When a lunar catapult swings, each disc-shaped rover has to tip out of its bucket in the same way, whatever the friction. This piece is the pivot it tips over. Ten are needed a year, five per catapult.

Datum: middle of the bucket floor, y toward the upper slope, z up, in the rover's mid-plane.

- Rover ring: 80 mm in diameter, centred at y −3, z 41.5. Its rim has a notch of 1.6 mm radius, 0.8 mm deep, 26° below the horizontal on the slope side. From its middle down, the notch runs straight out of the rim, 3.2 mm wide, so that the ring can lift off.
- Bucket: 0.5 mm sheet, flat to y 30, then rising at 45°; the bend between has an inside radius of 2 mm. A slot 3.2 mm wide runs from 3.4 to 8.6 mm up the slope.
- A guide is fitted afterwards across y 24 to 27. It leaves an opening 5 mm high and at least 3.2 mm wide at the floor.
- Load from the ring: up to 25 N.
- Vacuum, −40 to +80 °C; no lubricant.

The ring needs a rounded point that fits its notch, so the ramp ends in a nose of 1.5 mm radius, resting on the notch's bottom. I cut it from 3 mm acetal, which lets the aluminium ring roll over it dry. All the shape lies in one plane, so laser cutting is enough.

The piece stands on the 45° slope up to 21 mm from its foot, which carries the push straight into the sheet. A tab slides through the slot along the floor, stands 1.8 mm out beyond the sheet and hooks under it, so the ramp cannot lift. Its upper corner is cut back to lead it in.

A toe 4.8 mm high runs under the guide. Above it the ramp's front edge stands 0.1 mm behind the guide, which bars the way back out. A toe that filled the opening's 5 mm would have no play, and one cut 0.1 mm too high would hold the guide off the floor: 4.8 mm leaves 0.2 mm between them. No screw is needed.

The neck below the nose is 3 mm wide. If all 25 N came sideways, 4 mm above its root, the stress would be 100/4.5 = 22 MPa.

CAD program (CadQuery, mm):

```python
"""Short ramp. Drawn flat: x is the brief's y, y is its z, and the rover's mid-plane lies at z = 1.5. The nose sits in the ring's notch, and the swing tips the ring up over it: all five move alike, whatever the friction."""

import math
import cadquery as cq

SHEET_T = 0.5
BUCKET_Y = 100
BUCKET_FLOOR_Z = 30
FLOOR_HALF = 30
GUIDE_T = 3
GUIDE_Y = 25.5
GUIDE_PLAY = 0.2
RAMP_T, RAMP_NOSE_R, RAMP_NECK_L, RAMP_HEEL, RAMP_TOE, RAMP_TAB = 3, 1.5, 4, 21, 5, (3.5, 8.5)
RAMP_HOOK, RAMP_HOOK_FLAT, RAMP_HOOK_LEAD = 2.5, 1.5, 0.7  # the tab slides in along the floor and hooks under the slope; the upper guide bars its way back
ROVER_Y = 97
ROVER_Z = 71.5
RING_D = 80
NOTCH_R, NOTCH_DEEP, NOTCH_ANGLE = 1.6, 0.8, -26  # in the rim, for the ramp's nose


def polar(r, angle):
    return r * math.cos(math.radians(angle)), r * math.sin(math.radians(angle))


def slope(s, out=0):
    x, y = polar(s, 45)
    return FLOOR_HALF + x + out, y


NOTCH_AT = polar(RING_D / 2 + NOTCH_R - NOTCH_DEEP, NOTCH_ANGLE)

nose_in_notch = polar(RAMP_NOSE_R - NOTCH_R, NOTCH_ANGLE)
nose_x = ROVER_Y - BUCKET_Y + NOTCH_AT[0] + nose_in_notch[0]
nose_y = ROVER_Z - BUCKET_FLOOR_Z + NOTCH_AT[1] + nose_in_notch[1]
front, behind = GUIDE_Y - GUIDE_T / 2, GUIDE_Y + GUIDE_T / 2 + 0.1
toe = RAMP_TOE - GUIDE_PLAY  # the guide's opening is RAMP_TOE high
low, high = RAMP_TAB[0], RAMP_TAB[1] - SHEET_T - GUIDE_PLAY / 2
tab = [slope(low), slope(low, RAMP_HOOK), slope(high - RAMP_HOOK_LEAD, RAMP_HOOK), slope(high, RAMP_HOOK_FLAT), slope(high)]

horn = (
    cq.Workplane("XY")
    .polyline([
        (front, 0), (FLOOR_HALF - 1.2, 0), slope(1.2), *tab, slope(RAMP_HEEL),
        (nose_x + RAMP_NOSE_R, nose_y - RAMP_NECK_L), (nose_x + RAMP_NOSE_R, nose_y),
    ])
    .threePointArc((nose_x, nose_y + RAMP_NOSE_R), (nose_x - RAMP_NOSE_R, nose_y))
    .lineTo(nose_x - RAMP_NOSE_R, nose_y - RAMP_NECK_L)
    .lineTo(behind, RAMP_TOE + 2)
    .lineTo(behind, toe)
    .lineTo(front, toe)
    .close()
    .extrude(RAMP_T)
)

result = horn
```
